Two small shock absorbers press a motor arm down, one on each flank of the robot. Their upper eyes need a common anchor that also holds the frame's two uprights apart.

The uprights are 3 mm plates with their inner faces 54 mm apart, and each has a 6.5 mm hole on the anchor's axis. Outside each plate stands a steel bush, 12.2 mm long with a 4.1 mm bore, and the shock's eye turns on it, centred 9 mm from the plate's outer face. Each shock pushes with 21 N at rest and about 29 N when the arm is fully up.

During assembly the anchor has to stand in one upright by itself while the other is closed onto it, and the fitter can reach it only between the plates. Ten a year.

A turned rod of 6061 does both jobs. Its 8 mm body is 54 mm long and sets the distance between the uprights. The ends step down to 6.3 mm pilots, which stand in the 6.5 mm holes during assembly. They are 2.9 mm long, 0.1 less than the plate, so the bush clamps the plate and not the pilot.

Each end is tapped M4, 14 mm deep, for a screw through the bush. The shock's 29 N acts 9 mm out, only 260 N mm, so the thread is long for grip in aluminium more than for load.

A 2.5 mm cross hole in the middle takes a pin, to hold the rod while the screws are tightened.

The weak point is the shoulder. After its chamfer it bears on a ring only 0.5 mm wide, about 11 mm². At 1.25 kN of screw force that is 115 MPa, so the screws are tightened to about 1 N m.

CAD program (build123d, mm):

```python
"""Shock tie."""

from build123d import *

PITCH = {1.6: 0.35, 2: 0.4, 3: 0.5, 4: 0.7}
EDGE = 0.3  # lead-in chamfer
END_PLAY = 0.1
BAR_IN = 30
TOMMY_D = 2.5  # a cross hole by which a rod is held against its nuts or screws
SHOCK_TAP = 14
UPRIGHT_T = 3
UPRIGHT_IN = BAR_IN - UPRIGHT_T
TIE_D = 8


def steps(*rows):
    """Steps of (diameter, from, to), from rows that alternate between a place on the axis and the diameter that follows it."""
    return [(rows[k + 1], rows[k], rows[k + 2]) for k in range(0, len(rows) - 2, 2)]


def both_ways(middle, *rows):
    """Steps of a piece that is alike at both ends: its middle diameter, then places and diameters outward."""
    return steps(*[v if k % 2 else -v for k, v in enumerate(rows)][::-1], middle, *rows)


SHOCK_TIE_PILOT = 6.5
SHOCK_TIE = both_ways(TIE_D, UPRIGHT_IN, SHOCK_TIE_PILOT - 0.2, BAR_IN - END_PLAY)


def contour(rows, inside=False):
    """The (radius, z) corners of a turned outside or bore, with a lead-in on every standing edge; a step lower than that is a cone."""
    way, points = -1 if inside else 1, []
    for k, (d, z0, z1) in enumerate(rows):
        for z, other, ahead in ((z0, k - 1, 1), (z1, k + 1, -1)):
            step = way * (d - rows[other][0]) / 2 if 0 <= other < len(rows) else 1
            c = min(EDGE, 0.3 * step, 0.3 * (z1 - z0))
            points += [(d / 2 - way * c, z), (d / 2, z + ahead * c)][::ahead] if step >= EDGE else [(d / 2, z + ahead * EDGE * (step > 0))]
    return points


def section(outside, bore=None):
    """Half the section of a turned piece."""
    back = contour(bore, True)[::-1] if bore else [(0, outside[-1][2]), (0, outside[0][1])]
    return Face(Wire.make_polygon([(r, 0, z) for r, z in contour(outside) + back]))


def tapped(d, deep):
    """A blind thread into -z: the tap drill goes three pitches deeper and leaves its point."""
    r, floor = (d - PITCH[d]) / 2, -deep - 3 * PITCH[d]
    return Solid.revolve(Face(Wire.make_polygon([(0, 0, 0), (d / 2, 0, 0), (d / 2, 0, -deep), (r, 0, -deep), (r, 0, floor), (0, 0, floor - 0.6 * r)])), 360, Axis.Z)


def upended(x, y, z):
    return Location((x, y, z), (180, 0, 0))


def radial(z, r, angle=180):
    """A place on a hub's rim, with z pointing outward."""
    return Location((0, 0, z), (0, 0, angle)) * Location((r, 0, 0), (0, 90, 0))


with BuildPart() as rod:
    revolve(section(SHOCK_TIE), Axis.Z)
    with Locations((0, 0, SHOCK_TIE[-1][2]), upended(0, 0, SHOCK_TIE[0][1])):
        add(tapped(4, SHOCK_TAP), mode=Mode.SUBTRACT)
    with Locations(radial(0, 0)):
        Hole(TOMMY_D / 2)

result = rod.part
```
